A patient lift's low side rails must be carried up to its rear castors. Take x backward from the rail's end and z from the floor.

The rail is 60 mm wide and lies between z 57 and 87; a cross tube meets its inner side up to x -48. The castor's plate has its upper face at z 147 and reaches 38 mm either side of the stem, at x 128, 52.5 mm outside the rail's middle. Above the stem, at z 194, a 12 mm hexagon brake shaft crosses; its only bush, of 17.8 mm, sits 28 to 35 mm inside the rail's middle.

A 3 mm cover's outer face climbs from x -28, z 92 to x 24, z 160, then to x 130, z 185. Round the shaft its ridge has 14 mm inside radius, centred at z 195.

Each castor carries 450 N, its wheel touching down 35 mm from the stem in any direction. As it swivels, it sweeps 103 mm from the stem at z 71 and 91 mm at z 105. Make 2,000 a year.

Two flat plates, one on each side of the rail, make a simple cranked bracket without any bending. I laser cut them from 5 mm S355 and weld them to the rail's sides and the castor plate. One outline serves all four places.

The weakest section, 16 mm deep, lies just ahead of the castor plate. With the wheel trailing back and outward, the outer plate takes 450 × 106 / 65 = 734 N, 84 mm behind it. On 219 mm³ that gives about 280 MPa, under the 355 MPa yield, but to be load tested.

The front end stops 5 mm short of the cross tube. The neck follows the cover's ramp beneath it. At the top, an eye only 26.4 mm wide fits inside the ridge and leaves 4.2 mm of steel beside the 18 mm bore. In the inner plate that bore is drilled and reamed after welding, so that the bush turns freely. In the outer plate the hexagon, 13.9 mm across its corners, has 2 mm of room all round.

CAD program (OpenSCAD, mm):

```openscad
/*
Riser. Carries the rail up to the castor, and the brake shaft in its eye.

X runs backward, with the rail's end at 238; Y is the height above the floor.
*/

$fn = 96;

PLATE = 5;
RAIL_H = 30;
CROSS_W = 40;
TUBE_R = 4;
RAIL_REAR = 238;
RAIL_TOP = 87;
CROSS_X = [-50, 170];
CASTOR = [366, 197.5];
CASTOR_Z = 142;
BRAKE_Z = 194;
BRAKE_BUSH_D = 18;
RAMP_X = 210;
eps = 0.1;

function unit(v) = v / norm(v);

// The arc in the corner at here, between the points before and after it.
function corner(before, here, after, r) =
    let (
        a = unit(before - here),
        b = unit(after - here),
        turn = b.x * a.y - b.y * a.x,  // > 0 in an outer corner, < 0 in a hollow one
        side = sign(turn),
        centre = here + (a + b) * r / abs(turn),
        start = atan2(side * a.x, -side * a.y),
        sweep = side * (180 - acos(a * b)),
        steps = ceil($fn * abs(sweep) / 360)
    )
    [for (k = [0 : steps]) centre + r * [cos(start + sweep * k / steps), sin(start + sweep * k / steps)]];

// The outline of an anticlockwise polygon with corners [x, y, radius]; radius 0 is sharp.
function corners(points) =
    let (n = len(points), spots = [for (p = points) [p.x, p.y]])
    [for (i = [0 : n - 1])
        each points[i][2] == 0
            ? [spots[i]]
            : corner(spots[(i + n - 1) % n], spots[i], spots[(i + 1) % n], points[i][2])];

// A flat plate: the outline, less round holes [x, y, d].
module plate(thickness, outline, holes = []) {
    difference() {
        linear_extrude(thickness) polygon(outline);
        for (h = holes)
            translate([h.x, h.y, -eps]) cylinder(d = h[2], h = thickness + 2 * eps);
    }
}

x = CASTOR[0];
shelf = CASTOR_Z + PLATE;
eye = 13.2;
toe = CROSS_X[1] + CROSS_W / 2 + 5;
foot = RAIL_TOP - RAIL_H + TUBE_R;
instep = RAIL_TOP - TUBE_R;

outline = corners([
    [toe, foot, 3], [RAIL_REAR, foot, 8], [308, shelf, 14], [x + 36, shelf, 0],
    [x + 36, 158, 6], [x + eye, 168, 6],
    [x + eye, BRAKE_Z + eye, eye - 0.5], [x - eye, BRAKE_Z + eye, eye - 0.5],
    [x - eye, 172, 6], [268, 154, 22], [RAMP_X + 3, instep, 8], [toe, instep, 3]
]);

plate(PLATE, outline, [[x, BRAKE_Z, BRAKE_BUSH_D]]);
```
